- Covers the terminal box of a 230 V motor blower; the installer removes it to connect the supply.
- Box rim: 60 mm square. M3 threads on a 50 mm square open in four bare metal pips, 6 mm across and 1 mm high, on which the lid rests.
- Between lid and rim lies a foam gasket, 1.5 mm thick when free.
- A capacitor inside comes within 1 mm of the lid's resting plane.
- The lid must be earthed through its fixing, without a wire.
- Workshop air with dust and splashes. 2,000 a year.

The lid must press evenly on foam and conduct to earth, so it is bare 5052 aluminium: it resists splashes unpainted, and screws and pips touch clean metal.

It is 1.5 mm thick and 60 mm square like the rim, with 2 mm corners and four 3.4 mm holes for the M3 screws. Resting on the pips, it squeezes the foam from 1.5 to 1 mm whatever the installer's grip.

A round field, 44 mm across and raised by 1 mm, stiffens the middle against the push of the gasket. It is raised outward, so it also adds 1 mm of distance above most of the capacitor. The flat border outside it stays whole for the gasket. Holes, outline and field are all made on a turret press, and tumbling takes off the burrs.

The model, in CadQuery:

```python
"""Box lid."""

import cadquery as cq

CLEAR = {3: 3.4, 4: 4.5, 5: 5.5, 8: 9, 10: 11}
BOX_SIZE = 60
LID_T, LID_R, LID_PITCH, LID_BOSS_D, LID_BOSS_H = 1.5, 2, 50, 44, 1
QUADRANTS = ((1, 1), (-1, 1), (-1, -1), (1, -1))
LID_SCREWS = [(sx * LID_PITCH / 2, sy * LID_PITCH / 2) for sx, sy in QUADRANTS]

root = LID_BOSS_D / 2 + LID_BOSS_H      # round embossed field
field = cq.Workplane(obj=cq.Solid.makeCone(root, LID_BOSS_D / 2, LID_BOSS_H))

lid = (
    cq.Workplane("XY")
    .rect(BOX_SIZE, BOX_SIZE)
    .extrude(LID_T)
    .edges("|Z")
    .fillet(LID_R)
    .faces(">Z")
    .workplane()
    .pushPoints(LID_SCREWS)
    .hole(CLEAR[3])
    .union(field.translate((0, 0, LID_T)))
    .cut(field)
)

result = lid
```
